The long rod of a T-handle wrench joins a sliding grip bar to a hinged link. Distances run from the bar's axis along the rod.

- Bar: 8.5 mm round, slides squarely across the rod.
- Bar detent, on the hinge side of the bar, acting along the rod: plunger 4.4 by 5 mm, spring 4.1 by 9 mm.
- Hinge axis at 363 mm, parallel to the bar. Tongue 6.5 mm wide, end radius 5.25 mm, on a link 11 mm thick that swings 96 degrees each way.
- Hinge screw: head 6.8 by 3 mm, shoulder 4.9 by 10 mm, then 4.3 mm of M4.
- Hinge detent: 5 mm ball centred 7.45 mm before the hinge axis, then a spring 4.8 by 9.5 mm.
- Loads: 62 N m of twist, or 141 N sideways at the bar; 15 N m for 50,000 strokes.
- Passes a 35 mm well; at most 280 g.
- Oily, damp. 8,000 a year.

Both ends are far thicker than the rod between them, so I forge it in 42CrMo4, machine the ends, harden and chrome it. Turned from 18 mm bar, two thirds would be chips.

The rod is 10 mm round: 62 N m of twist gives 62,000 / 196 = 316 MPa. Sideways load gives 534 MPa at the hinge spring's hole. At 12 mm the piece would pass 280 g.

The hub is 18 mm across with an 8.7 mm cross bore. One 4.5 mm hole, drilled from the end face through that bore, takes the plunger and its spring. The hole's 8 mm mouth stops before the cross bore, so the bar stays guided.

The clevis is 18 mm wide and 11 mm thick, with a 6.6 mm slot that leaves ears of 5.7 mm. The slot's floor lies 6.2 mm from the hinge axis, so the link folds 97 degrees before it touches. R1 corners ease the ears' roots.

The part in CadQuery (millimetres):

```python
"""Shaft, along X from the hub's end face; the bar's axis lies at X = 10."""

from math import radians, sqrt, tan
import cadquery as cq

SHAFT_D, HINGE_X = 10, 373
HUB_D, HUB_L, HUB_CONE, HUB_EDGE = 18, 18, 6, 0.6
BAR_X, BAR_BORE, BAR_SINK, MOUTH_D, MOUTH_CHAMFER = 10, 8.7, 11, 8, 0.5
MOUTH_DEPTH = 4  # it steps down to the plunger's hole before the cross bore
CLEVIS_D, CLEVIS_T, CLEVIS_L, CLEVIS_CONE = 18, 11, 9.5, 7.5
SLOT_W, SLOT_FLOOR, SLOT_R = 6.6, 6.2, 1
CLEVIS_EDGE = 1.2
BAR_D = 8.5
TONGUE_R = 5.25
FORK_W = 31
FIT, RUN_OUT = 0.1, 0.9  # a shoulder's play in its bore, and the room before the tapped hole
JOINT_BORE = 5
HEAD_BORE = 7
HINGE_SEAT = 5.5
HINGE_SCREW = {"head": 6.8, "height": 3, "socket": 1.8, "shoulder": JOINT_BORE - FIT, "plain": 10, "m": 4, "pitch": 0.7, "length": 14.3}  # its shank
PLUNGER_HOLE = 4.5
PLUNGER_L = 5
HINGE_BALL_D, BALL_PLAY, DRILL_POINT = 5, 0.2, 118
NOTCH_DEPTH = 0.3
BAR_SPRING = {"wire": 0.6, "outer": 4.1, "active_coils": 9, "free_length": 12.3, "fitted_length": 9}
HINGE_SPRING = {"wire": 0.9, "outer": 4.8, "active_coils": 6, "free_length": 12.1, "fitted_length": 9.5}
HINGE_TAP_Y = HINGE_SCREW["plain"] + RUN_OUT - HINGE_SEAT
NOTCH_R = TONGUE_R - NOTCH_DEPTH + HINGE_BALL_D / 2
PLUNGER_X = BAR_X + BAR_D / 2
HINGE_BALL_X, HINGE_BALL_HOLE = HINGE_X - NOTCH_R, HINGE_BALL_D + BALL_PLAY


def nest(ball_d, spring):
    """From a ball's centre to the end of the spring that it sits in."""
    return sqrt(ball_d**2 - (spring["outer"] - 2 * spring["wire"]) ** 2) / 2


def spring_hole(hole_d, spring):
    """From a spring's free end to the end of the hole's full diameter; the spring sits in the drill's point."""
    return spring["fitted_length"] - (hole_d - spring["outer"]) / 2 / tan(radians(DRILL_POINT / 2))


BAR_SPRING_X, HINGE_SPRING_X = PLUNGER_X + PLUNGER_L, HINGE_BALL_X - nest(HINGE_BALL_D, HINGE_SPRING)
BAR_HOLE_END, HINGE_HOLE_END = BAR_SPRING_X + spring_hole(PLUNGER_HOLE, BAR_SPRING), HINGE_SPRING_X - spring_hole(HINGE_BALL_HOLE, HINGE_SPRING)
SHAFT_SECTION = [
    (0, 0), (0, HUB_D / 2, HUB_EDGE), (HUB_L, HUB_D / 2, 2), (HUB_L + HUB_CONE, SHAFT_D / 2, 10),
    (HINGE_X - CLEVIS_L - CLEVIS_CONE, SHAFT_D / 2, 10), (HINGE_X - CLEVIS_L, CLEVIS_D / 2, 3),
    (HINGE_X + CLEVIS_T, CLEVIS_D / 2), (HINGE_X + CLEVIS_T, 0)]


def outline(corners):
    """A closed outline; a third number rounds its corner."""
    points = [corner[:2] for corner in corners]
    sketch = cq.Sketch().polygon(points + points[:1])
    for corner in corners:
        if len(corner) == 3:
            nearest = cq.selectors.NearestToPointSelector((*corner[:2], 0))
            sketch = sketch.vertices(nearest).fillet(corner[2]).reset()
    return sketch


def turned(section):
    """The solid of revolution of a half section about X."""
    return cq.Workplane("XY").placeSketch(outline(section)).revolve(360, (0, 0, 0), (1, 0, 0))


def drilled(start, end, d):
    """A drilled hole along X, with its point."""
    point = d / 2 / tan(radians(DRILL_POINT / 2)) * (1 if end > start else -1)
    return turned([(start, 0), (start, d / 2), (end, d / 2), (end + point, 0)])


def flattened(section, start, centre, thickness, edge):
    """A round shape with two flats from start on, which close in a half round about centre."""
    blade = (
        cq.Workplane("XZ", origin=((start + centre) / 2, 0, 0))
        .slot2D(centre - start + thickness, thickness)
        .extrude(FORK_W, both=True)
    )
    waste = (
        cq.Workplane("XY")
        .box(centre - start + 2 * thickness, 2 * FORK_W, 2 * FORK_W, centered=(False, True, True))
        .translate((start, 0, 0))
        .cut(blade)
    )
    body = turned(section).cut(waste)
    along_flats = body.faces("|Z").edges().filter(lambda e: e.Center().x < centre - 0.1)
    round_end = body.edges().filter(lambda e: e.Center().x > centre + 0.1 and abs(e.Center().y) > 0.1)
    return body.newObject(along_flats.vals() + round_end.vals()).fillet(edge)


def shaft_forging():
    return flattened(SHAFT_SECTION, HINGE_X / 2, HINGE_X, CLEVIS_T, CLEVIS_EDGE)


clevis_slot = (
    cq.Workplane("XY")
    .box(2 * CLEVIS_T, SLOT_W, 2 * CLEVIS_T, centered=(False, True, True))
    .edges("|Z")
    .fillet(SLOT_R)
    .translate((HINGE_X - SLOT_FLOOR, 0, 0))
)
hinge_plane = cq.Workplane("XZ", origin=(HINGE_X, -CLEVIS_D / 2, 0))

shaft = (
    shaft_forging()
    .copyWorkplane(cq.Workplane("XZ", origin=(BAR_X, -HUB_D / 2, 0)))
    .cskHole(BAR_BORE, BAR_SINK, 90, HUB_D / 2)
    .copyWorkplane(cq.Workplane("ZX", origin=(BAR_X, HUB_D / 2, 0)))
    .cskHole(BAR_BORE, BAR_SINK, 90, HUB_D / 2)
    .copyWorkplane(cq.Workplane("ZY"))
    .cskHole(MOUTH_D, MOUTH_D + 2 * MOUTH_CHAMFER, 90, MOUTH_DEPTH)
    .cut(drilled(0, BAR_HOLE_END, PLUNGER_HOLE))
    .cut(clevis_slot)
    .cut(drilled(HINGE_X, HINGE_HOLE_END, HINGE_BALL_HOLE))
    .copyWorkplane(hinge_plane)
    .cboreHole(JOINT_BORE, HEAD_BORE, CLEVIS_D / 2 - HINGE_SEAT, CLEVIS_D / 2 + HINGE_TAP_Y)
    .copyWorkplane(hinge_plane)
    .hole(HINGE_SCREW["m"])  # tapped in the far ear
)

result = shaft
```
